A welding positioner's arm may swing a little over half a turn either way. A loose steel toggle, hung on the arm's axis, then stops it. This part is the pivot on which the toggle hangs.

- It stands on the column's flat front plate, 40 mm thick, which may be tapped 20 mm deep round the axis.
- The toggle is 20 mm thick, with a bore of 160 mm. Its near face must run 4 mm off the column.
- Switches read the toggle from the column's side, so its end play should stay under 2 mm.
- A cable tube of 110 mm diameter passes along the axis.
- A separate flat ring closes the outer end and keeps the toggle on.
- In a full overrun the toggle pushes sideways with 195 kN. That is rare, but nothing may break.
- 40 a year.

The push of 195 kN governs. On a journal of 160 × 20 mm it is 61 MPa of bearing pressure, which C45 takes without hardening. I turn the bush from tube, since most of the middle is open anyway.

The journal is 159.7 mm, loose enough for the toggle to swing back by its own weight. The bore of 112 mm passes the cable tube with 1 mm a side. Between them is a wall of almost 24 mm, and the screws go through it: eight M10 on a 136 mm circle, with over 6 mm of steel on both sides of each hole. If friction gives way they share 24 kN each, or about 420 MPa in shear on the thread, so I take class 12.9.

A flange, 184 mm across and 4 mm thick, sets the toggle's distance from the column. The journal beyond it is 21 mm long, which gives 1 mm of end play.

CAD program (CadQuery, mm):

```python
"""Toggle bush."""

from math import cos, radians, sin
import cadquery as cq

def circle_points(radius, count, start=0.0):
    return [(radius * cos(radians(start + 360 * k / count)), radius * sin(radians(start + 360 * k / count))) for k in range(count)]


CLEARANCE = {3: 3.2, 4: 4.5, 6: 6.6, 8: 9.0, 10: 11.0, 12: 13.5, 16: 17.5, 20: 22.0}
LEAD_IN = 1
TOGGLE = {"bore": 160, "play": 0.3}
TOGGLE_BUSH = {"flange": (184, 4), "length": 25, "screws": circle_points(68, 8, 22.5)}  # flange: diameter, thickness
TUBE = {"d": 110}


def holes(body, points, diameter):
    """Through holes along z; a tapped one is drawn at its major diameter."""
    return body.faces(">Z").workplane(origin=(0, 0, 0)).pushPoints(points).hole(diameter)


def half_section(points):
    """An outline of (radius, z) points, to be revolved about z."""
    return cq.Workplane("XZ").polyline(points).close()


JOURNAL_R, BUSH_BORE_R = (TOGGLE["bore"] - TOGGLE["play"]) / 2, TUBE["d"] / 2 + 1
FLANGE_D, FLANGE_T = TOGGLE_BUSH["flange"]
TOGGLE_BUSH_OUTSIDE = [(FLANGE_D / 2, 0), (FLANGE_D / 2, FLANGE_T), (JOURNAL_R, FLANGE_T),
                       (JOURNAL_R, TOGGLE_BUSH["length"] - LEAD_IN), (JOURNAL_R - LEAD_IN, TOGGLE_BUSH["length"])]
TOGGLE_BUSH_INSIDE = [(BUSH_BORE_R, TOGGLE_BUSH["length"]), (BUSH_BORE_R, LEAD_IN), (BUSH_BORE_R + LEAD_IN, 0)]

bush = half_section(TOGGLE_BUSH_OUTSIDE + TOGGLE_BUSH_INSIDE).revolve(360, (0, 0), (0, 1))
bush = holes(bush, TOGGLE_BUSH["screws"], CLEARANCE[10])

result = bush
```
